- Needed: 2,000 a year, two per robot.
- Job: carry part of a 40 kg tote on a lifting tray, and stop the tote from sliding off the front when the robot brakes.
- Datum: tray centre and underside, front negative; mm.
- Tray floor: aluminium sheet, 4.76 thick, ending at ±238 here, with slots 20.2 x 4.96 at -165, 0 and 165.
- Tote: 600 long, centred, base at height 84, with 3 play at the front. It may come down a few millimetres out of place.
- Rack fingers pass on both sides, 17 from the part's middle plane, so nothing may join it to its neighbours above the floor.
- Room ahead ends at -330, the robot's bumper.
- Braking at 2 m/s²: 80 N, in the worst case all on one stop.
- The rear end stays open.

Fingers pass on both sides, so the stop can't be a crossbar. It grows out of the rib itself, and one flat laser-cut blank of 4.76 mm 5052 does both jobs. Three tabs set it in the floor's slots for welding.

The top edge lies at 84 mm and runs forward past the floor to -303, which leaves the tote its 3 mm. From there the stop rises to 139 mm and leans forward by 13 mm. A tote that comes down a little too far forward slides back into place.

The stop is 17 mm wide at its foot and narrows to 4 mm at its tip. With 80 N at the tip, the stress is highest 17 mm below it, where the stop is 8 mm wide: 80 x 17 / (4.76 x 8² / 6) = 27 MPa, still little for 5052. Its front edge is at -320, behind the bumper.

Ahead of the floor the rib is 39 mm deep. Five windows, 57 x 51 mm, lighten the rest and leave a 15 mm strip under the tote.

The part in build123d (millimetres):

```python
"""Centre rib, drawn lying on its side: x runs along the tray, y up from the tray's underside, z across from the rib's middle plane."""

from build123d import *

PLATE = 4.76
TAB = 20
TRAY_END = 238
RIB_H = 84
RIB_WINDOW_Z = (18, 69)
RIB_TABS = (-165, 0, 165)
CENTRE_WINDOWS = (5, 88, 57)
STOP_FOOT = 303
STOP_TIP = 320
STOP_H = 139
NOSE = (256, 45)
CUT = Mode.SUBTRACT


def patch(u0, u1, v0, v1, r=0, mode=Mode.ADD):
    """A rectangle from u0 to u1 and v0 to v1 in the sketch at hand."""
    with Locations(((u0 + u1) / 2, (v0 + v1) / 2)):
        return RectangleRounded(abs(u1 - u0), abs(v1 - v0), r, mode=mode) if r else Rectangle(abs(u1 - u0), abs(v1 - v0), mode=mode)


points = [(-TRAY_END, PLATE), (TRAY_END, PLATE), (TRAY_END, RIB_H - 2), (TRAY_END - 2, RIB_H), (-STOP_FOOT, RIB_H), (4 - STOP_TIP, STOP_H), (-STOP_TIP, STOP_H),
                (-STOP_TIP, NOSE[1]), (-NOSE[0], NOSE[1])]
windows = CENTRE_WINDOWS

count, pitch, length = windows
with BuildPart() as part:
    with BuildSketch():
        Polygon(*points, align=None)
        for x in RIB_TABS:
            patch(x - TAB / 2, x + TAB / 2, 1, PLATE)
        with Locations((0, sum(RIB_WINDOW_Z) / 2)), GridLocations(pitch, 0, count, 1):
            RectangleRounded(length, RIB_WINDOW_Z[1] - RIB_WINDOW_Z[0], 6, mode=CUT)
    extrude(amount=PLATE / 2, both=True)

result = part.part
```
